- Two parallel members form the travelling bridge of a bag-stacking gantry. A trolley runs along them.
- Datum: the middle of the bridge. The end trucks run on tracks at ±1,415 mm; their flat tops carry the members, which lie 520 mm apart.
- On top of each: a steel seat, 50 mm wide and 1,740 long, for the trolley's guide rail. It must lie flat along its full width.
- A drive belt passes each end, its near edge at 1,465.
- Load: trolley, gripper and bag, 185 kg, shared by both members through carriages 280 apart.
- Sag: at most 3 mm. The bridge is speeded up and braked for every bag, so weight counts.
- 40 a year.

The rail seat and the sag settle the section. S235 tube 80 x 80 x 4 has a flat of 64 between its corner radii, enough for the 50 mm seat; a 60 mm tube has only 44.

Each member carries 0.91 kN. At mid-span that bends it with 0.455 x (1.415 - 0.14) = 0.58 kN m, or 21 MPa. Even as a single load in the middle it adds only 1.8 mm of sag to about 0.5 from the dead weight; with a 60 x 60 x 4 tube it would add over 4.

At about 9 kg a metre it stays light for a bridge that starts and stops all day.

The length is 2,880. The ends rest fully over the tracks and stay 25 clear of the belts, which leaves room for closing caps. It is sawn square, without holes, and welded to the trucks.

The part in build123d (millimetres):

```python
"""Bridge beam, along x from its left end; the middle of the bridge is at x = 1440."""

from build123d import *

X, Y, Z = Vector(1, 0, 0), Vector(0, 1, 0), Vector(0, 0, 1)
STANDING = (Align.CENTER, Align.CENTER, Align.MIN)
RAIL_TUBE = (80, 80, 4)
BRIDGE_HALF = 1440


def on(point, z=Z, x=None):
    """A place: origin, the way its z points, and the way its x points."""
    return Plane(origin=point, z_dir=z, x_dir=x if x is not None else Y if abs(z.X) > 0.5 else X).location


def drill(d, points, way, depth, mode=Mode.SUBTRACT):
    """Holes (or bosses) that start at the points and run the given way."""
    with Locations(*[on(point, way) for point in points]):
        Cylinder(d / 2, depth, align=STANDING, mode=mode)


def cut_tube(section, length, plane, *holes):
    """A length of hollow section along the plane's normal; holes as for drill()."""
    width, height, wall = section
    with BuildPart() as tube:
        with BuildSketch(plane):
            RectangleRounded(width, height, 2 * wall)
            RectangleRounded(width - 2 * wall, height - 2 * wall, wall, mode=Mode.SUBTRACT)
        extrude(amount=length)
        for hole in holes:
            drill(*hole)
    return tube.part


result = cut_tube(RAIL_TUBE, 2 * BRIDGE_HALF, Plane.YZ)
```
